On a drone's rear deck, three 0.7 mm buzzer leads drop through a 6 mm hole with a hard edge, and this pad must keep them off that edge and cushion the deck round it. The hole lies 45 mm behind the craft's centre, on the centre line, and a small three-pin plug has to be pushed through during assembly. Free deck runs from 39.3 mm, where a cable tie's slot ends, to screw heads at 55.1 mm. At the sides it ends at two round openings of 26.5 mm radius, centred 32.4 mm back and 34.7 mm out. The tie's head hangs 2.2 mm above the deck at the front. The craft flies in dry air from 0 to 40 °C, and 3,000 pads are needed a year.

Soft, flat and thin means sheet rubber, die cut and stuck down. At 1 mm thick it passes under the tie's head with 1.2 mm to spare.

The hole does the work. At 3 mm it is half as wide as the deck's, so 1.5 mm of rubber covers the hard edge all round. The three leads side by side take 2.1 mm and pass freely. The plug is bigger than that, but the rubber stretches over it once.

The outline follows the free deck, from 39.8 to 54.2 mm, and stays about 1 mm clear of the round openings so that no edge hangs in the air stream and peels. It widens from 16.6 mm at the front to 25.2 mm at the rear. All corners are rounded, because sharp ones lift first.

The part in CadQuery (millimetres):

```python
"""Deck pad. It follows the rear deck. Its hole is smaller than the deck's, and keeps the buzzer's leads off that edge."""

import cadquery as cq

LEAD_HOLE_X = 45
PAD_HOLE = 3
PAD_T = 1
DECK_PAD = [(39.8, 8.3, 1.5), (45, 10.3, 12), (48.5, 12.6, 4), (54.2, 12.6, 1.5)]  # x, y and radius of the corners on one side
DECK_PAD_CORNERS = [(x, -y, r) for x, y, r in DECK_PAD] + DECK_PAD[::-1]

pad = (
    cq.Workplane("XY")
    .polyline([c[:2] for c in DECK_PAD_CORNERS])
    .close()
    .moveTo(LEAD_HOLE_X, 0)
    .circle(PAD_HOLE / 2)
    .extrude(PAD_T)
)
for x, y, radius in DECK_PAD_CORNERS:
    pad = pad.edges(cq.selectors.NearestToPointSelector((x, y, PAD_T / 2))).fillet(radius)

result = pad
```
